- Job: hold cable bundles behind the control panel of a battery trolley, clear of the switches. One is used on each side, turned over.
- Datum: the axis of a 9 mm hole in the 3 mm front sheet, at its inner face. An M8 screw comes through from outside.
- Bundles up to 12 mm thick cross 150 mm behind the sheet. They need tying 127 mm from the datum toward the middle on one side, and 165 mm on the other.
- A panel recess lies from 13 mm above the datum upward. It reaches 77 mm back and begins 17 mm toward the middle.
- The chassis wall is 20 mm outward; keep within 200 mm behind the sheet.
- Load: about 5 N of cable, with vibration from travel. Humid air.
- 600 a year.

The ties lie far behind and to one side of the only fixing, so the part is a bracket with two bends: a foot on the sheet, a leg running 150 mm back and an arm toward the middle. The arm ends 177 mm from the screw, which serves both tie positions with one shape.

It is laser-cut from 1.9 mm S235, folded, and powder-coated against the humid air. The cables lie on a cut edge, so the edges are first broken by 0.3 mm. The strip is 24 mm wide and stands on edge, so the cables load its stiff direction: 5 × 159 / (1.9 × 24² / 6) = 4 MPa in the arm. The arm also twists the leg, which is the weaker part: 3 × 5 × 159 / (24 × 1.9²) = 28 MPa in shear, where S235 yields at about 135. This twist lets the arm's end sink by 5 × 159² × 150 / (80 000 × 24 × 1.9³ / 3) = 4 mm, which the cables can follow. Lying flat, it would sag further. Half the width is 12 mm, which passes 1 mm under the recess.

The leg stands 18 mm from the hole, leaving room for a nut on the foot. The foot runs 14 mm the other way and stays clear of the wall. Bends have an inside radius of one thickness.

The model, in OpenSCAD:

```openscad
// Tie bar. Carries the cables behind the panel, on a screw of the front face. The origin is the hole's axis at the sheet's inner face; z runs back and x outward.

$fn = 96;

SKIN = 1.9;
CLEAR_8 = 9;
TIE_BAR_X = 237;
TIE_BAR_D = 150;
TIE_BAR_W = 24;
TIE_BAR_TIP = 60;
HAT_FOOT = 18;
FOOT_END = 14;
BEND = 1.5 * SKIN;  // radius of the centre line

function arc(c, r, from, to, n = $fn / 4) =
    [for (i = [0 : n]) let (a = from + (to - from) * i / n) c + r * [cos(a), sin(a)]];

// One face of the sheet, from the foot to the tip, at a distance s from the centre line.
function face(s) = concat(
    [[FOOT_END, SKIN / 2 - s]],
    arc([-HAT_FOOT + BEND, SKIN / 2 + BEND], BEND + s, 270, 180),
    arc([-HAT_FOOT - BEND, TIE_BAR_D - BEND], BEND - s, 0, 90),
    [[TIE_BAR_TIP - TIE_BAR_X, TIE_BAR_D - s]]
);

function reverse(points) = [for (i = [len(points) - 1 : -1 : 0]) points[i]];

// Sheet folded along a centre line in the xz plane; the inside radius is t.
module strip(width, t) {
    rotate([90, 0, 0])
        linear_extrude(width, center = true)
            polygon(concat(face(t / 2), reverse(face(-t / 2))));
}

// Through hole, as a tool to subtract.
module drill(d) {
    cylinder(d = d, h = 50, center = true);
}

difference() {
    strip(TIE_BAR_W, SKIN);
    drill(CLEAR_8);
}
```
